The job is the lowest cover at the front of a floor vehicle, between the rubber bumper and the coloured band above it. It hides the base's edge and takes kicks.

From the vehicle's middle, x forward, z from the floor: the base's rim is flat at z 40, with M4 threads at (358, ±110), (278, ±250) and (145, ±290). The outer skin at z 66 is an arc of 392 about the centre, with 100 mm corners and sides at 308, and leans in 2 degrees upward. The band starts at z 67.2 and is 3 thick; its lower edge is free and needs backing at the sides. In front it has a notch up to z 74, 138 wide at the top, which this cover fills. Two sockets look out at y ±43, z 56, each 22 × 6. The wheel arch has a radius of 83 about x 0.

Allow for 1 mm of scatter in the cover's length, half of it at each end. Quantity: 1,500 a year.

It is one PC-ABS moulding, wrapped round the front from arch to arch. PC-ABS takes a kick without cracking, and the volume carries a mould.

The wall goes from about 3.8 at the foot to 2.7 at the top, because the inside must open upward to leave the core. A 3 mm flange turns inward at z 40 and widens into six lugs over the threads. Their holes are 5.5 for M4 screws with large washers; the play of 0.75 each way takes up the moulding's scatter of 0.5 at each end.

Ribs at x 100 and 185 on both sides rise to z 72, behind the band's lower edge, so a kick there meets something stiff. In the middle the wall rises to fill the band's notch, less a 1.2 seam, and thins to 2.4 there.

The sockets get openings of 30 × 11. Two further windows of 32 × 12 stand near the corners. A slide in the mould forms all four. The gate sits on a lug inside the rim, out of sight.

The part in FreeCAD (millimetres):

```python
"""Front skirt."""

import math
import FreeCAD as App
import Part
from FreeCAD import Vector

body_r, body_half, corner_r = 392, 308, 100  # plan at the waist: the ends are arcs about the centre
lean = 2  # the sides lean in by this angle
wall, seam = 3, 1.2  # the seams take up the scatter of the cast rim, the band's posts and the mouldings
inner_r = wall / 2
rim_z = 40
waist_z = 66
arch_r = 83
chin = [(-78, waist_z), (78, waist_z), (69, 74), (-69, 74)]  # where the front skirt rises into the band
port_y, port_z, port_w, port_h = 43, 56, 30, 11
window_y, window_z, window_w, window_h = 233, 54, 32, 12
skirt_screws = [(x, side * y) for x, y in ((358, 110), (278, 250), (145, 290)) for side in (1, -1)]
wide_hole = 5.5
gate_x = 375  # the skirt is gated on a lug inside the base's rim, where the vestige touches nothing
skirt_ribs, skirt_rib_z = (100, 185), 72
UP = Vector(0, 0, 1)


def slope(angle):
    return math.tan(math.radians(angle))


def polar(r, angle, about=(0, 0)):
    return about[0] + r * math.cos(math.radians(angle)), about[1] + r * math.sin(math.radians(angle))


def arc(centre, r, start, end, z):
    return Part.makeCircle(r, Vector(centre[0], centre[1], z), UP, start, end)


def line(a, b, z):
    return Part.makeLine(Vector(a[0], a[1], z), Vector(b[0], b[1], z))


def lobe(circles, grow=0, z=0):
    """The outline stretched round circles (x, y, r), which are given anticlockwise."""
    pairs = list(zip(circles, [*circles[1:], circles[0]]))
    normals = [math.degrees(math.atan2(b[1] - a[1], b[0] - a[0]) - math.acos((a[2] - b[2]) / math.dist(a[:2], b[:2]))) for a, b in pairs]
    edges = []
    for k, (a, b) in enumerate(pairs):
        start = normals[k - 1]
        edges.append(arc(a, a[2] + grow, start, start + (normals[k] - start) % 360, z))
        edges.append(line(polar(a[2] + grow, normals[k], a), polar(b[2] + grow, normals[k], b), z))
    return Part.Wire(edges)


def drafted(circles, root, tip, angle):
    """A rib that has the size of its circles at its tip and widens toward its root."""
    return Part.makeLoft([lobe(circles, abs(tip - root) * slope(angle), root), lobe(circles, 0, tip)], True, True)


def barrel(radius, half, corner, z=0):
    """Two straight sides closed by an arc about the centre at each end, with rounded corners."""
    angle = math.degrees(math.asin((half - corner) / (radius - corner)))
    x, y = polar(radius - corner, angle)
    return Part.Wire([
        arc((0, 0), radius, -angle, angle, z),
        arc((x, y), corner, angle, 90, z),
        line((x, half), (-x, half), z),
        arc((-x, y), corner, 90, 180 - angle, z),
        arc((0, 0), radius, 180 - angle, 180 + angle, z),
        arc((-x, -y), corner, 180 + angle, 270, z),
        line((-x, -half), (x, -half), z),
        arc((x, -y), corner, 270, 360 - angle, z),
    ])


def inset_at(z):
    return (z - waist_z) * slope(lean)


def plan(inset, z):
    return barrel(body_r - inset, body_half - inset, corner_r - inset, z)


def both(half):
    """A symmetric figure from its (y, z) corners on the left, given from below."""
    return [*half, *[(-y, z) for y, z in reversed(half)]]


def figure(points, radius, grow, x):
    """A convex figure across X from its (y, z) corners, anticlockwise, with rounded corners, grown all round."""
    points = [Vector(x, y, z) for y, z in points]
    corners = []
    for before, here, after in zip([points[-1], *points], points, [*points[1:], points[0]]):
        a, b = (here - before).normalize(), (after - here).normalize()
        out_a, out_b = Vector(0, a.z, -a.y), Vector(0, b.z, -b.y)
        centre = here - (out_a + out_b) * (radius / (1 + a.dot(b)))
        middle = (out_a + out_b).normalize()
        corners.append([centre + way * (radius + grow) for way in (out_a, middle, out_b)])
    edges = []
    for corner, following in zip(corners, [*corners[1:], corners[0]]):
        edges.append(Part.Arc(*corner).toShape())
        edges.append(Part.makeLine(corner[2], following[0]))
    return Part.Wire(edges)


def prism(points, start, end, radius, grow=0, taper=0):
    """That figure drawn along X; with a taper it widens toward the end."""
    return Part.makeLoft([figure(points, radius, grow, start), figure(points, radius, grow + abs(end - start) * slope(taper), end)], True, True)


def oblong(y, z, w, h):
    return [(y - w / 2, z - h / 2), (y + w / 2, z - h / 2), (y + w / 2, z + h / 2), (y - w / 2, z + h / 2)]


def finger(point, r=8):
    """Circles for a lug that reaches from the side wall in to a screw."""
    x, y = point
    return [(x, y, r), (x, math.copysign(body_half, y), r + 4) if abs(x) < 220 else (*polar(body_r, math.degrees(math.atan2(y, x))), r + 4)]


def chin_notch(grow=0):
    return prism(both([(chin[1][0] + 9, waist_z - 8), chin[2]]), 360, 420, 3, grow)


def skirt_windows():
    windows = [prism(oblong(side * window_y, window_z, window_w, window_h), 290, 420, 2, 0, 0.5) for side in (1, -1)]
    return windows + [prism(oblong(side * port_y, port_z, port_w, port_h), 380, 420, 4, 0, 0.5) for side in (1, -1)]


def skirt_room():
    """Inside the skirt; its wall thins upward, so that the flange draws."""
    room = Part.makeLoft([plan(wall, rim_z + wall), plan(wall - 0.5, 80)], True, True)
    return room.makeFillet(inner_r, [e for e in room.Edges if e.CenterOfMass.z < rim_z + wall + 1])


# the body up to the waist, and higher at the chin
hull = Part.makeLoft([plan(inset_at(z), z) for z in (rim_z, 80)], True, True)
below_waist = Part.makeBox(500, 800, waist_z, Vector(0, -400, 0))
part = hull.common(below_waist.fuse(chin_notch(-seam)))
part = part.cut(skirt_room())

# flange and lugs
opening = Part.Face(plan(10, rim_z)).extrude(UP * wall)
lugs = [finger(point, 7) for point in skirt_screws] + [finger((gate_x, 0), 4)]
opening = opening.cut([Part.Face(lobe(circles, 0, rim_z)).extrude(UP * wall) for circles in lugs])
part = part.cut(opening)

# the ends beside the arch lean by 1 degree
end_x = arch_r + 1
profile = Part.makePolygon([
    Vector(end_x - 10 * slope(1), -400, rim_z - 10),
    Vector(500, -400, rim_z - 10),
    Vector(500, -400, rim_z + 60),
    Vector(end_x + 60 * slope(1), -400, rim_z + 60),
    Vector(end_x - 10 * slope(1), -400, rim_z - 10),
])
part = part.common(Part.Face(profile).extrude(Vector(0, 800, 0)))

ribs = []
for x in skirt_ribs:  # they back the band's lower edge against a kick
    for near, far, top in ((8.8, 5, skirt_rib_z), (5.6, 2, waist_z)):
        ribs += [drafted([(x, side * (body_half - inset), 0.8) for inset in (near, far)], rim_z + 1, top, 0.5) for side in (1, -1)]
part = part.fuse(ribs).removeSplitter()

part = part.cut(skirt_windows())
part = part.cut([Part.makeCylinder(wide_hole / 2, wall, Vector(x, y, rim_z)) for x, y in skirt_screws])

result = part.removeSplitter()
Part.show(result)
```
